- Closes the right end of a labelling machine's electrical cabinet and carries its air outlet.
- Opening in the frame: 400 mm wide, 420 mm high, between 40 mm aluminium profiles. The panel's face lies flush with theirs.
- Each profile has an 8 mm T-slot toward the opening, its middle 20 mm behind the face. The top profile comes down with the deck after the panel is in.
- Outlet filter: 119 mm square body through the panel, 150 mm square flange behind it, four M4 holes on a 134 mm square.
- No fastener may be reachable from outside.
- The panel needs a protective earth connection.
- Dry room, wiped down; hands touch the edges.
- 200 a year.

The panel is a shallow tray of 1.5 mm stainless 304, laser-cut and folded on all four sides. The 32 mm folds stiffen the sheet and give it flanges that face the T-slots, so every screw sits inside.

It measures 399 × 419 mm. It rests on the sill and against the rear post, which leaves 1 mm at the front and top for fitting. Two 6.6 mm holes in the bottom flange and two in the rear one take M6 screws, 20 mm behind the face. A 4.5 mm hole in the top flange takes a small screw whose head stands in the top profile's slot; it holds the free front corner as the deck comes down.

The 120 mm square cut-out clears the filter body by 0.5 mm a side. Four 4 mm holes on the 134 mm square take clinch studs, whose heads lie flush in the face and give a tool no hold. A 5 mm hole in the bottom flange is for the earth stud. Two 16 mm holes in the face are plugged.

Laser-cut edges are sharp, and hands touch them. They are therefore broken by 0.3 mm on the flat blank, before it is folded, all but the edges of the five stud holes: the studs need that metal to clinch. The program draws the break along the rims of the folds; for the other edges it is a note to the sheet-metal shop.

CAD program (CadQuery, mm):

```python
"""Right panel."""

import cadquery as cq


def four(x, y, centre=(0, 0)):
    return [(centre[0] + i * x, centre[1] + j * y) for i in (-1, 1) for j in (-1, 1)]


UP = (0, 0, 1)
REAR = (0, 1, 0)
SIDES = (-1, 1)
CLEAR = {3: 3.4, 4: 4.5, 5: 5.5, 6: 6.6, 8: 9, 12: 13, 16: 17}
EDGE_BREAK = 0.3  # on all laser-cut edges but those of the five stud holes, done on the flat blank
CAB_W = 560
BAR = 40  # T-slot profile, slot 8
POST_H = 500
OPEN_W = CAB_W - 4 * BAR
OPEN_H = POST_H - 2 * BAR
PANEL_T, PANEL_DEPTH, PANEL_GAP = 1.5, 32, 1
PANEL_SCREW = 120
VENT, VENT_Z, VENT_STUD = 120, 205, 67
PANEL_HOLES = {-1: [(0, 378, 30)], 1: [(-137, 352, 16), (-160, 28, 16)]}  # along y, above the sill, diameter


def channel(centre, across, inward, width, length, leg, t, wing=0):
    """A sheet with two opposite edges folded up, inside radius t. wing lengthens the legs past the bends."""
    w = width / 2
    plane = cq.Plane(centre, across, cq.Vector(across).cross(cq.Vector(inward)))
    return (
        cq.Workplane(plane)
        .moveTo(-w, leg)
        .lineTo(-w, 2 * t)
        .tangentArcPoint((-w + 2 * t, 0), relative=False)
        .lineTo(w - 2 * t, 0)
        .tangentArcPoint((w, 2 * t), relative=False)
        .lineTo(w, leg)
        .lineTo(w - t, leg)
        .lineTo(w - t, 2 * t)
        .tangentArcPoint((w - 2 * t, t), relative=False)
        .lineTo(-w + 2 * t, t)
        .tangentArcPoint((-w + t, 2 * t), relative=False)
        .lineTo(-w + t, leg)
        .close()
        .extrude(length / 2, both=True)
        .pushPoints([(s * (w - t / 2), t + leg / 2) for s in SIDES])
        .rect(t, leg - 2 * t)
        .extrude(length / 2 + wing, both=True)
    )


def tray(centre, inward, width, height, t, leg):
    """A sheet with all four edges folded up."""
    upright = channel(centre, REAR, inward, width, height - 4 * t, leg, t, t - 0.2)
    level = channel(centre, UP, inward, height, width - 4 * t, leg, t, t - 0.2)
    return upright.union(level)


side = 1

inward, width, height = (-side, 0, 0), OPEN_W - PANEL_GAP, OPEN_H - PANEL_GAP
part = tray((0, PANEL_GAP / 2, height / 2), inward, width, height, PANEL_T, PANEL_DEPTH)
part = part.cut(cq.Workplane("XY").box(2 * PANEL_T, VENT, VENT).translate((0, 0, VENT_Z)))

sheet = cq.Workplane("YZ")
part = (
    part.copyWorkplane(sheet)
    .pushPoints(four(VENT_STUD, VENT_STUD, (0, VENT_Z)))
    .circle(4 / 2)
    .cutBlind(-side * PANEL_T)
)
for y, z, d in PANEL_HOLES[side]:
    part = part.copyWorkplane(sheet).pushPoints([(y, z)]).circle(d / 2).cutBlind(-side * PANEL_T)

part = (
    part.copyWorkplane(cq.Workplane("XY"))
    .pushPoints([(-side * BAR / 2, s * PANEL_SCREW) for s in SIDES])
    .circle(CLEAR[6] / 2)
    .cutBlind(PANEL_T)
)
part = (
    part.copyWorkplane(cq.Workplane("XY"))
    .pushPoints([(-side * BAR / 2, 0)])
    .circle(5 / 2)
    .cutBlind(PANEL_T)  # earth stud
)
part = (
    part.copyWorkplane(cq.Workplane("XZ", origin=(0, OPEN_W / 2, 0)))
    .pushPoints([(-side * BAR / 2, OPEN_H / 2 + s * PANEL_SCREW) for s in SIDES])
    .circle(CLEAR[6] / 2)
    .cutBlind(PANEL_T)
)
part = (
    part.copyWorkplane(cq.Workplane("XY", origin=(0, 0, height)))
    .pushPoints([(-side * BAR / 2, -PANEL_SCREW)])
    .circle(CLEAR[4] / 2)
    .cutBlind(-PANEL_T)
)
part = part.faces("<X").edges().chamfer(EDGE_BREAK)  # drawn on the rims of the folds only

result = part
```
